Two M6 × 10 button screws, 36 mm apart, hold the front edge of a chain guard to the leg of a mowing robot. I want one small piece under both heads, so that they don't bear on the thin guard alone.

The guard's skin is 2 mm thick and stands 0.2 mm off the leg, whose wall is 6 mm thick and tapped M6. The screws' line runs 16 mm from the skin's free edge. The skin's flat flank ends 30 mm below the lower screw.

The only load is the screws' clamping, plus grass and the odd stone. It comes off whenever the chain is serviced. 120 a year.

This is a strip with two holes, laser cut from 2 mm S235 and powder coated.

The screw's length sets the thickness. Tab, skin and gap take 4.2 mm, so 5.8 mm of the 10 mm screw is left for the 6 mm wall. A 3 mm tab would give away another millimetre of thread.

It is 24 mm wide, which leaves 4 mm to the skin's free edge, and 58 mm long, so 11 mm lies beyond each screw. The holes are 6.6 mm. The 5 mm corners leave nothing sharp for hands or grass.

CAD program (build123d, mm):

```python
"""Guard tab."""

from functools import cache
from build123d import *

GUARD_T = 2
GUARD_SCREW_U = (-12, 24)
CLEAR = {3: 3.4, 4: 4.5, 5: 5.5, 6: 6.6, 8: 9, 10: 11, 12: 13.5, 16: 17.5}


def outline(points, radius=0, on=Plane.XY):
    """A closed sketch; a point's third number rounds that corner."""
    with BuildSketch(on) as sketch:
        Polygon(*[p[:2] for p in points], align=None)
        for p in points:
            if r := p[2] if len(p) > 2 else radius:
                fillet(sketch.vertices().sort_by_distance((*p[:2], 0))[0], r)
    return sketch.sketch


def plate(points, t, radius=0, on=Plane.XY, mode=Mode.ADD):
    extrude(outline(points, radius, on), t, dir=on.z_dir, mode=mode)


def oblong(length, width, at=(0, 0)):
    return [(at[0] + i * length / 2, at[1] + j * width / 2) for i, j in ((-1, -1), (1, -1), (1, 1), (-1, 1))]


def block(length, width, z0, z1, at=(0, 0), radius=0, on=Plane.XY, mode=Mode.ADD):
    plate(oblong(length, width, at), z1 - z0, radius, on.offset(z0), mode)


def boss(d, z0, z1, points=((0, 0),), on=Plane.XY, mode=Mode.ADD):
    with BuildSketch(on.offset(z0)) as sketch:
        with Locations(*points):
            Circle(d / 2)
    extrude(sketch.sketch, z1 - z0, dir=on.z_dir, mode=mode)


def holes(d, z0, z1, points=((0, 0),), on=Plane.XY):
    boss(d, z0, z1, points, on, Mode.SUBTRACT)


@cache
def make_guard_tab():
    with BuildPart() as part:
        block(24, 58, 0, GUARD_T, radius=5)
        holes(CLEAR[6], 0, GUARD_T, [(0, k * (GUARD_SCREW_U[1] - GUARD_SCREW_U[0]) / 2) for k in (-1, 1)])
    return part.part


result = make_guard_tab()
```
